Inside a vacuum actuator, two M6 studs pull on a drawn steel floor only 1 mm thick, and this part has to spread their load and at the same time hold down a guide's retainer. The studs sit 20 mm either side of the axis with 10 mm heads and 6.4 mm necks, whose knurl rises to 6.7 mm and must grip; the retainer is a cup 14.4 mm across with a flange 0.6 mm thick and 20 mm in diameter lying on the floor, which is the bottom of a 57 mm bore with a 2.5 mm corner radius. Besides the nuts' clamping force, each stud may see about 150 N from a hand on the body, moving parts come within 8.9 mm of the floor, and the yearly need is 200,000.

One disc can do both jobs if its middle is raised over the retainer's flange. It is pressed from 1.5 mm DC01, pierced, tumbled and zinc plated.

The raised part stands 0.57 mm above the floor over a 0.6 mm flange. It therefore pinches the flange by 0.03 mm while the outer ring lies flat under the stud heads. The step runs from 10.5 to 12.5 mm radius, outside the flange and inside the heads, which begin at 15 mm.

The disc is 52 mm across, as far as the floor is flat before its corner radius. This leaves 2.85 mm of sheet outside each stud hole. The holes are 6.3 mm, so the knurled necks cut in and cannot turn. The 16 mm centre hole clears the cup by 0.8 mm all round.

The part in OpenSCAD (millimetres):

```openscad
// Stud plate. z = 0 is the underside of the 1 mm floor, so the plate lies on the floor at z = 1.

$fn = 96;
eps = 0.01;

CLOCK = 45;  // the studs' line is turned so far from the y axis
STUD_Y = [20, -20];  // along the studs' line, from the plate's axis
STUDS = [for (y = STUD_Y) [y * sin(CLOCK), y * cos(CLOCK)]];
CAN_T = 1;
RETAINER_T = 0.6;
PLATE_T = 1.5;
PLATE_R = 26;
PLATE_HOLE = 16;
PLATE_RISE_R = 10.5;
PLATE_FLAT_R = 12.5;
PLATE_Z = CAN_T + PLATE_T / 2;
PLATE_RISE = RETAINER_T - 0.03;  // the raised middle pinches the retainer's flange
BEND_R = 2;  // at the middle of the sheet
STUD_HOLE = 6.3;

// Ends of the two bends on the flats
slope = atan2(PLATE_RISE, PLATE_FLAT_R - PLATE_RISE_R);
setback = BEND_R * tan(slope / 2);
rise_z = PLATE_Z + PLATE_RISE;
rise_start = PLATE_RISE_R - setback;
flat_end = PLATE_FLAT_R + setback;

// Centres of the two bends
rise_centre = [rise_start, rise_z - BEND_R];
flat_centre = [flat_end, PLATE_Z + BEND_R];

half = PLATE_T / 2;

// Points of an arc, with angles clockwise from straight up
function arc(centre, r, from, to, steps = 8) = [
    for (i = [0 : steps])
        let (a = from + (to - from) * i / steps)
        centre + r * [sin(a), cos(a)]
];

module profile() {
    polygon(concat(
        // upper side, from the hole outwards
        [[PLATE_HOLE / 2, rise_z + half]],
        arc(rise_centre, BEND_R + half, 0, slope),
        arc(flat_centre, BEND_R - half, 180 + slope, 180),
        [[PLATE_R, PLATE_Z + half]],
        // lower side, back to the hole
        [[PLATE_R, PLATE_Z - half]],
        arc(flat_centre, BEND_R + half, 180, 180 + slope),
        arc(rise_centre, BEND_R - half, slope, 0),
        [[PLATE_HOLE / 2, rise_z - half]]
    ));
}

module plate() {
    rotate_extrude($fn = 192)
        profile();
}

difference() {
    plate();
    for (p = STUDS)
        translate([p.x, p.y, CAN_T - eps])
            cylinder(d = STUD_HOLE, h = PLATE_T + 2 * eps);
}
```
